Datum: the drive axis and the flat back face of a ratchet head 28 mm wide.
- Job: close two greased pockets, keep dirt out, and keep gear and pawl from dropping out.
- Pockets: bore 19.9 on the datum, and bore 14.5 at 13.5 toward the handle.
- Gear and pawl end 2.6 below the face. Nothing of the plate may stand proud.
- The gear's 13.3 hub turns through the plate. The hub can shift 0.05 sideways and must not load it.
- A loose 1.5 x 5 dowel lies crosswise in that hub, 1.25 below the face, and only the plate holds it in. Its outer end is 6.55 from the axis.
- Two M2 screws arrive from the front, 8.5 to each side and 8 toward the handle. They end 0.4 short of the face.
- 20,000 a year.

A flat part with no bends and one thickness suits stamping: C45 strip 2.5 mm thick, then drilled, tapped and nickel plated. That thickness fills the depth to the face and leaves a gap of 0.1 mm to gear and pawl.

The outline wraps four circles. Radii of 10.6 and 7.8 mm cover the two pockets with at least 0.5 mm of overlap, and two ears of 2.9 mm radius carry the screws. Straight tangents join them, so a matching recess can be milled with a plain cutter.

The bore is 13.9 mm. That is 0.3 mm clear of the hub all round, so the gear's thrust never reaches the plate, yet close enough to stop the dowel from leaving its hole. Around the bore 3.65 mm of metal is left. The threads run right through, and the screws fill about 2.1 mm of them.

CAD program (CadQuery, mm):

```python
"""Cover plate."""

from math import acos, atan2, cos, sin
import cadquery as cq

PLAY = 0.1  # gap all round between the plate and its recess
PIVOT_Y = -13.5
COVER_SCREWS = [(-8.5, -8), (8.5, -8)]
COVER_T, COVER_R, COVER_EAR, COVER_TAIL = 2.5, 10.7, 3, 7.9
COVER_HOLE = 13.9  # clear of the gear: the cover only keeps it in


def cover_corners(grow=0):
    """Circles (centre, radius) that the cover's outline wraps, anticlockwise."""
    return [(cq.Vector(*p), r + grow) for p, r in (((0, 0), COVER_R), (COVER_SCREWS[0], COVER_EAR), ((0, PIVOT_Y), COVER_TAIL), (COVER_SCREWS[1], COVER_EAR))]


def belt_ends(circles):
    """For each circle of a belt round them: where the belt arrives, and where it leaves."""
    normals = []
    for (a, r), (b, s) in zip(circles, circles[1:] + circles[:1]):
        way = b - a
        angle = atan2(way.y, way.x) - acos((r - s) / way.Length)
        normals.append(cq.Vector(cos(angle), sin(angle)))
    return [(c + normals[k - 1] * r, c + normals[k] * r) for k, (c, r) in enumerate(circles)]


def belt(circles):
    ends = belt_ends(circles)
    start = ends[-1][1]
    outline = cq.Workplane("XY").moveTo(start.x, start.y)
    for arrive, leave in ends:
        outline = outline.lineTo(arrive.x, arrive.y).tangentArcPoint((leave.x, leave.y), relative=False)
    return outline.close()


cover = (
    belt(cover_corners(-PLAY))
    .moveTo(0, 0)
    .circle(COVER_HOLE / 2)
    .pushPoints(COVER_SCREWS)
    .circle(1)
    .extrude(COVER_T)
)

result = cover
```
